Upper half of the motor pod at the end of a drone's arm. Datum: rotor axis at the height of the arm tube's axis; x outward, z up.

- Arm tube: 30 mm carbon, arriving from -x and ending at x = -45. The pod's lower half clamps it with us, 0.8 mm apart, with M3 screws at x = -83, -74 and 34, y = ±21. A 3 mm pin at x = -66 sets the angle.
- Stator: bore 25 mm, seated at z = 20, 15 high.
- Two bearings 8 x 19 x 6 mm, undersides at z = 12.5 and 28.5, a spacer between their outer rings, a 1 mm retaining ring below.
- The rotating bell, 69.4 mm across, starts at z = 16.5.
- Controller board: 63 mm round, top at z = -5.9, four M3 screws on a 27 mm radius at 70, 110, 208 and 332 degrees. Three winding wires come down to it.
- Lamp lens, 26 x 12 mm, at x = 36 to 45.5. A silicone seal runs round it at x = 37.4 to 39.4, 1.6 mm thick and squeezed to 1.2.
- A 1 mm silicone gasket lies between the pod's halves, and a 4 mm rubber grommet shuts the pod at the tube's end.

Loads: 130 N upward, 3.2 N m. Wet, hot, dusty. 12,000 a year.

Heat from the windings has to leave through this part, and it must hold bearings true, so it is aluminium. At 12,000 a year A380 is die-cast, and only seats, ring groove and the holes for screws and pin are machined.

The body is a 72 mm drum with 2.5 mm walls. Its roof ends at z = 15, which leaves 1.5 mm under the bell. A half-round neck grips 43 mm of the tube and carries seven fins. The cone that joins it to the drum runs from x = -41 to -33, to keep clear of the bell. If it lay 3 mm farther from the arm, it would stand at z = 16.35 under the bell's edge, at x = -34.7, which leaves 0.15 mm. Casting and paint can use that up, and the bell would rub. Here it passes that edge at z = 14.85, lower than the roof, so the gap stays 1.5 mm.

A central post holds the stator outside and the bearings inside. Both bearings sit in one straight bore cut from below, so they share an axis; the stator seat is cut true to it. The bore stops at a 1.5 mm lip. Thrust passes through the outer rings and spacer into that lip, 130 / (π x 19 x 1.5) = 1.5 MPa in shear, so the retaining ring doesn't carry it.

Four pillars reach down from the roof to the board. Three 5 mm holes let the winding wires through, with room for grommets. The lens has a drafted housing at the front.

CAD program (FreeCAD, mm):

```python
"""Motor base."""

import math
import FreeCAD as App
import Part
from FreeCAD import Vector

DRAFT = 1
CAST_DRAFT = 3
CLEAR = {3: 3.4, 4: 4.5, 5: 5.1}
PIN_D = 3
POD_PIN_X = -66
OUTER_D, OUTER_WALL = 30, 1.5
SEAL_T = 2
POD_R = 36
POD_WALL = 2.5
POD_GAP = 0.4
POD_TOP = 15
NECK_END, NECK_R, TUBE_STOP = -88, 18, -45
POD_EAR = 6
NECK_FIN_PITCH = 4.6
POD_SCREWS = [(x, side * 21) for x in (-83, -74, 34) for side in (1, -1)]
LENS_HALF = 13
LENS_HIGH = 6
LENS_SEAL_X = 37.4
LENS_GLAND = 1.2
ESC_Z = -7.5
ESC_T = 1.6
ESC_SCREW_R = 27
ESC_SCREW_ANGLES = (70, 110, 208, 332)
TAIL_HOLE = 5
TAILS = ((-14.6, 19), (0, 24), (14.6, 19))
POST_D, POST_TOP, POST_LIP = 25, 36, 1.5
STATOR_Z = 20
BEARING_D = 19
BEARING_SEAT = 18.995
BEARING_ZS = (12.5, 28.5)
RING_GROOVE_D, RING_GROOVE_W, RING_T, RING_BOSS = 20, 1.1, 1, 10  # DIN 472


def sin(angle):
    return math.sin(math.radians(angle))


def cos(angle):
    return math.cos(math.radians(angle))


def tan(angle):
    return math.tan(math.radians(angle))


def polar(radius, angle):
    return radius * cos(angle), radius * sin(angle)


def rect(x0, x1, y0, y1):
    return [(x0, y0), (x1, y0), (x1, y1), (x0, y1)]


def both_sides(half):
    """A closed outline from its half at +y."""
    return [*half, *((x, -y) for x, y in reversed(half) if y)]


def inset(points, by):
    """A polygon with every side moved inward."""
    corners = [Vector(x, y, 0) for x, y in points]
    pairs = list(zip(corners, corners[1:] + corners[:1]))
    sides = [(b - a).normalize() for a, b in pairs]
    sense = math.copysign(1, sum(a.cross(b).z for a, b in pairs))
    normals = [Vector(-s.y, s.x, 0) * sense for s in sides]
    moved = [c + (normals[k - 1] + normals[k]) * (by / (1 + normals[k - 1].dot(normals[k]))) for k, c in enumerate(corners)]
    return [(p.x, p.y) for p in moved]


def sketch(points, z=0, radius=0):
    """The outline of a polygon with rounded corners, at height z."""
    corners = [Vector(x, y, z) for x, y in points]
    if not radius:
        return Part.makePolygon(corners + corners[:1])
    arcs = []
    for before, corner, after in zip(corners[-1:] + corners[:-1], corners, corners[1:] + corners[:1]):
        a = (before - corner).normalize()
        b = (after - corner).normalize()
        half = a.getAngle(b) / 2
        reach = radius / math.tan(half)
        middle = corner + (a + b).normalize() * (radius / math.sin(half) - radius)
        arcs.append(Part.Arc(corner + a * reach, middle, corner + b * reach).toShape())
    edges = []
    for arc, following in zip(arcs, arcs[1:] + arcs[:1]):
        edges += [arc, Part.makeLine(arc.Vertexes[-1].Point, following.Vertexes[0].Point)]
    return Part.Wire(edges)


def skin(sections):
    """A ruled loft whose flat sides are true planes."""
    faces = []
    for side in Part.makeLoft(sections, True, True).Faces:
        if isinstance(side.Surface, Part.BSplineSurface) and side.findPlane():
            corners = [v.Point for v in side.OuterWire.OrderedVertexes]
            side = Part.Face(Part.makePolygon(corners + corners[:1]))
        faces.append(side)
    solid = Part.Solid(Part.Shell(faces))
    if solid.Volume < 0:
        solid.reverse()
    return solid


def prism(points, z0, z1, draft, radius=0):
    """An extrusion that narrows by its draft from z0 to z1."""
    lean = abs(z1 - z0) * tan(draft)
    return skin([sketch(points, z0, radius), sketch(inset(points, lean), z1, radius and radius - lean)])


def peg(d, z0, z1, at=(0, 0), draft=0):
    """A round extrusion that narrows by its draft from z0 to z1."""
    foot = Vector(*at, z0)
    way = Vector(0, 0, math.copysign(1, z1 - z0))
    length = abs(z1 - z0)
    if draft:
        return Part.makeCone(d / 2, d / 2 - length * tan(draft), length, foot, way)
    return Part.makeCylinder(d / 2, length, foot, way)


def pegs(d, z0, z1, places, draft=0):
    return [peg(d, z0, z1, at, draft) for at in places]


def spin(profile, axis=Vector(0, 0, 1), out=Vector(-1, 0, 0)):
    """Revolves (radius, height) points about an axis through the origin."""
    points = [out * r + axis * h for r, h in profile]
    return Part.Face(Part.makePolygon(points + points[:1])).revolve(Vector(0, 0, 0), axis, 360)


ALONG_X = Vector(1, 0, 0), Vector(0, 1, 0)  # height x, radius y
ESC_SCREWS = [polar(ESC_SCREW_R, a) for a in ESC_SCREW_ANGLES]
POD_FLANGE = both_sides([(NECK_END, 25), (-69, 25), (-65, 22), (-44, 22), (-22, 28), (24, 26), (38.5, 25)])


def pod_room(height):
    """The room in half a pod for board, tube and lens."""
    drum = peg(2 * (POD_R - POD_WALL), 0, height - POD_WALL, draft=CAST_DRAFT)
    tube = spin([(0, NECK_END - 1), (OUTER_D / 2, NECK_END - 1), (OUTER_D / 2, TUBE_STOP), (OUTER_D / 2 - OUTER_WALL, TUBE_STOP), (13, -38), (height - 4, -30), (0, -30)], *ALONG_X)
    lens = prism(rect(25, 48, -LENS_HALF - 0.4, LENS_HALF + 0.4), 0, LENS_HIGH + 0.05, CAST_DRAFT)
    gland = LENS_HALF + LENS_GLAND + 0.15
    seal = prism(rect(LENS_SEAL_X - 0.6, LENS_SEAL_X + SEAL_T + 0.6, -gland, gland), 0, LENS_HIGH + LENS_GLAND, 2)
    return drum.multiFuse([tube, lens, seal])


def pod_half(height):
    """What both halves of the pod share: drum, lamp housing, flange, and half of the tube clamp with its fins."""
    neck = spin([(0, NECK_END + 1), (NECK_R, NECK_END + 2), (NECK_R, -41), (height - 1, -33), (0, -33)], *ALONG_X)  # the cone dips below the roof before it reaches the bell's edge
    neck = neck.cut(Part.makeBox(-NECK_END, 2 * POD_R, POD_R + POD_GAP, Vector(NECK_END, -POD_R, -POD_R)))
    drum = spin([(0, POD_GAP), (POD_R, POD_GAP), (POD_R - 0.5, height - 1), (POD_R - 1.5, height), (0, height)])
    flange = prism(POD_FLANGE, POD_GAP, POD_EAR, DRAFT, 3)
    housing = prism(rect(20, 42, -16, 16), POD_GAP, LENS_HIGH + 3, CAST_DRAFT, 2)
    fins = [skin([sketch(rect(x - t, x + t, -w, w), z) for t, w, z in ((1.2, 21.5, POD_EAR - 1), (0.8, 15, 14))]) for x in (-68 + NECK_FIN_PITCH * k for k in range(7))]
    half = neck.multiFuse([drum, flange, housing, *fins]).removeSplitter()
    return half.cut(pod_room(height)).removeSplitter()


roof = POD_TOP - POD_WALL
seat = POST_TOP - POST_LIP

post = spin([(0, roof), (14.5, roof), (14.2, STATOR_Z), (POST_D / 2, STATOR_Z), (POST_D / 2, POST_TOP - 0.45), (POST_D / 2 - 0.5, POST_TOP), (0, POST_TOP)])
base = pod_half(POD_TOP).multiFuse([
    post,
    *pegs(6, ESC_Z + ESC_T, roof, ESC_SCREWS, -2),
    peg(POST_D - 1, roof, RING_BOSS, draft=CAST_DRAFT),
]).removeSplitter()

bore = spin([(0, RING_BOSS), (BEARING_D / 2 + 0.3, RING_BOSS), (BEARING_SEAT / 2, RING_BOSS + 0.3), (BEARING_SEAT / 2, seat), (0, seat)])
holes = [
    *pegs(TAIL_HOLE, roof, POD_TOP, TAILS, CAST_DRAFT),
    peg(15, seat, POST_TOP, draft=CAST_DRAFT),
    bore,
    peg(RING_GROOVE_D, BEARING_ZS[0] - RING_T, BEARING_ZS[0] - RING_T + RING_GROOVE_W),
    peg(PIN_D, OUTER_D / 2 - 1, NECK_R + 1, (POD_PIN_X, 0)),
    *pegs(CLEAR[3], POD_GAP, POD_EAR, POD_SCREWS),
    *pegs(3, ESC_Z + ESC_T, ESC_Z + ESC_T + 7, ESC_SCREWS),
    *pegs(2.5, ESC_Z + ESC_T, ESC_Z + ESC_T + 9, ESC_SCREWS),
]
for hole in holes:
    base = base.cut(hole)

result = base.removeSplitter()
Part.show(result)
```
